Joins runner, drive nut and slide plate of a lift. Two lifts share one vertical rail, one above the other; both lead screws pass both blocks.

Datum: x out from the runner's face, y forward from the rail's centreline, z up from the underside.
- Runner: 32 mm wide, M3 threads 25 x 25 mm about y 0, z 17.5.
- Screws: 10 mm diameter, x 10, y ±25. The upper lift's nut is at y −25, the lower's at +25. Nut, from below: 13 mm spigot, flange holes 19 mm apart, 0.5 mm float.
- Slide plate at y 54: M3 holes at x 13 and 25, z 8; 3 mm dowels at x 4, z 4 and x 27, z 15.5.
- Sensor flag at y −40: M3 holes at x 15 and 25, z 17.5.
- Buffer under the upper block: M3 screw from above, x 19, y 48.5.
- Stall: 120 N at the nut, 24 N m on the runner.
- UVC reaches it.
- 600 a year.

Both lifts need the same joints, so one block serves both. Each has two 14 mm bores: one takes the nut's 13 mm spigot with its 0.5 mm float, the other lets the second screw pass with 2 mm all round. The buffer's hole is in both too.

It is milled from solid 6061, 31.5 x 94 x 35 mm. The height covers the runner's 25 mm hole spacing with 5 mm to each edge. The runner's screws go right through the block, between the bores.

The nuts' threads are turned 45° round the bores. In line with the block they would break into the runner's screw holes, which begin at y 14.2 where the threads would reach 14.0. Crosswise they would come out through the runner's face.

Two dowels pressed into that face form an edge for the runner's side, and two more locate the slide plate, so the fitters need not align either by eye. Black anodising reflects little of the ultraviolet.

The model, in FreeCAD:

```python
"""Lift block. The brief's x is 16 - x here and its y is 200 - y; z is the same."""

import FreeCAD as App
import Part
from FreeCAD import Vector

YOKE_Y = 131
YOKE_T = 8
SLIDE_T = 7
SLIDE_Y = YOKE_Y + YOKE_T
SCREW_X = 6
SCREW_Y = (175, 225)
RAIL_Y = 200
LIFT_X, LIFT_Y, LIFT_H = (-15.5, 16), (SLIDE_Y + SLIDE_T, 240), 35
DOWEL_D = 3
DOWEL_L = 8
TIGHT = 2.98
MGN15_BLOCK_W, MGN15_ACROSS, MGN15_ALONG = 32, 25, 25
UP, DOWN = Vector(0, 0, 1), Vector(0, 0, -1)
FORE, AFT = Vector(0, -1, 0), Vector(0, 1, 0)
LEFT, RIGHT = Vector(-1, 0, 0), Vector(1, 0, 0)

NUT_SEATS = [Vector(SCREW_X, y, 0) for y in SCREW_Y]
NUT_HOLES = [seat + App.Rotation(UP, turn).multVec(Vector(0, y, 0))
             for seat, turn in zip(NUT_SEATS, (45, -45)) for y in (-9.5, 9.5)]
LIFT_FLAG = Vector(26, LIFT_Y[1], LIFT_H / 2)
DOWELS = {  # each is pressed into the piece behind, and looks toward the one that it locates
    "runner": (RIGHT, [Vector(LIFT_X[1], RAIL_Y + (MGN15_BLOCK_W + DOWEL_D) / 2, z) for z in (4, LIFT_H - 4)]),
    "slide": (FORE, [Vector(x, LIFT_Y[0], z) for x, z in ((-11, 15.5), (12, 4))]),
}
SCREWS = {  # diameter, length, the way the head looks, and the spots under the heads
    "Slide screw": (3, 14, FORE, [Vector(x, SLIDE_Y, 8) for x in (-9, 3)]),
    "Buffer screw": (3, 40, UP, [Vector(-3, LIFT_Y[0] + 5.5, LIFT_H - 3.5)]),
    "Lift screw": (3, 35, LEFT, [Vector(LIFT_X[0], RAIL_Y + y, LIFT_H / 2 + z)
                                 for y in (-MGN15_ACROSS / 2, MGN15_ACROSS / 2)
                                 for z in (-MGN15_ALONG / 2, MGN15_ALONG / 2)]),
    "Flag screw": (3, 6, AFT, [LIFT_FLAG + Vector(-x, 1, 0) for x in (25, 35)]),
}
THREAD_PITCH = {3: 0.5}
CLEARANCE = {3: 3.4}


def bore(spots, way, d, depth):
    """Cylinders that run from the spots, away from where the screws' heads look."""
    return [Part.makeCylinder(d / 2, depth, spot, way * -1) for spot in spots]


def clear(name, sunk=0):
    d, length, way, spots = SCREWS[name]
    holes = bore(spots, way, CLEARANCE[d], length)
    if sunk:
        holes += bore(spots, way * -1, 1.5 * d + 2, sunk)
    return holes


def tap(name):
    """Tapped 1.5 pitches past the screw's tip and drilled 2 further."""
    d, length, way, spots = SCREWS[name]
    pitch = THREAD_PITCH[d]
    return bore(spots, way, d, length + 1.5 * pitch) + bore(spots, way, d - pitch, length + 3.5 * pitch)


def ream(name, d):
    """A dowel's seat: tight behind the joint."""
    way, spots = DOWELS[name]
    return bore(spots, way, d, DOWEL_L / 2 + 0.2) + bore(spots, way, DOWEL_D - 0.2, DOWEL_L / 2 + 0.8)


block = Part.makeBox(LIFT_X[1] - LIFT_X[0], LIFT_Y[1] - LIFT_Y[0], LIFT_H, Vector(LIFT_X[0], LIFT_Y[0], 0))

holes = bore(NUT_SEATS, DOWN, 14, LIFT_H)
holes += bore(NUT_HOLES, DOWN, 3, 7.25)
holes += bore(NUT_HOLES, DOWN, 2.5, 8.25)
holes += ream("runner", TIGHT)
holes += ream("slide", TIGHT)
holes += tap("Slide screw") + tap("Flag screw")
holes += clear("Lift screw")
holes += clear("Buffer screw", sunk=4)

result = block.cut(holes).removeSplitter()
Part.show(result)
```
